- Mounts a panel power connector on the end of a robot's connector box.
- Datum: the box's flat outer face, at the connector's centre.
- Connector: a flange of 34 × 50 mm, a body of 26 × 36 with 4 mm corners that reaches 20 mm behind the flange, and two M3 screws at 21.5 mm above and below centre that reach 9 mm past the flange's back.
- Cables bend sharply behind it, so the body may reach at most 12 mm behind the box's face.
- Box: an opening of 32 × 42 mm, with four M4 threads on a 48 mm square in a 7 mm wall.
- Load: a 24-way plug pushed in and pulled out by hand.
- The connector carries the motors' 200 V.
- The plug's housing must not catch on screw heads.
- Indoor use; 300 per year.

The connector's body is 20 mm deep and only 12 may enter the box, so the plate has to lift it by 8 mm or more. I choose 10.5, which leaves 9.5 mm inside. It also gives the connector's M3 screws a full length of thread, without nuts that someone would have to hold inside the box.

At that thickness it is a milling job from 6061 flat bar, in two set-ups, and then painted, except in the four screw seats. A hand can touch the plate, and the connector carries 200 V, so the plate must be earthed: bare seats let the M4 screws join it to the box's metal. That earths the plate only if the box is earthed too, so the painted box needs an earth wire, or bare seats under the screws that hold it to the robot's earthed base. The plate is 66 mm square with 15 mm corners, which leave 2.5 mm of metal round the screw seats.

The four M4 heads are sunk 4.5 mm, so they lie 0.5 below the surface and can't catch a plug. M4 × 12 screws then have 6 mm of thread in the box's 7 mm wall. The window is 0.4 mm larger than the connector's body each way.

CAD program (CadQuery, mm):

```python
"""Connector plate."""

import cadquery as cq

CLEAR = {3: 3.4, 4: 4.5, 5: 5.5, 6: 6.6}
HEAD = {3: 5.5, 4: 7, 5: 8.5, 6: 10}
SOCKET_PLATE = 66
SOCKET_PLATE_T = 10.5
SOCKET_PLATE_R = 15
SOCKET_SCREW_PITCH = 48
CONNECTOR_BODY = (26, 36)
CONNECTOR_SCREW = 21.5

CONNECTOR_SCREWS = [(0, s * CONNECTOR_SCREW) for s in (-1, 1)]

# connector window
window = (
    cq.Workplane("XY")
    .rect(CONNECTOR_BODY[0] + 0.4, CONNECTOR_BODY[1] + 0.4)
    .extrude(SOCKET_PLATE_T)
    .edges("|Z")
    .fillet(4)
)

plate = (
    cq.Workplane("XY")
    .rect(SOCKET_PLATE, SOCKET_PLATE)
    .extrude(SOCKET_PLATE_T)
    .edges("|Z")
    .fillet(SOCKET_PLATE_R)
    .cut(window)
)

# plate screws
plate = (
    plate.faces(">Z")
    .workplane(origin=(0, 0, SOCKET_PLATE_T))
    .rarray(SOCKET_SCREW_PITCH, SOCKET_SCREW_PITCH, 2, 2)
    .cboreHole(CLEAR[4], HEAD[4] + 1, 4.5)
)

# connector screws
plate = (
    plate.faces(">Z")
    .workplane(origin=(0, 0, SOCKET_PLATE_T))
    .pushPoints(CONNECTOR_SCREWS)
    .hole(3)
)

result = plate
```
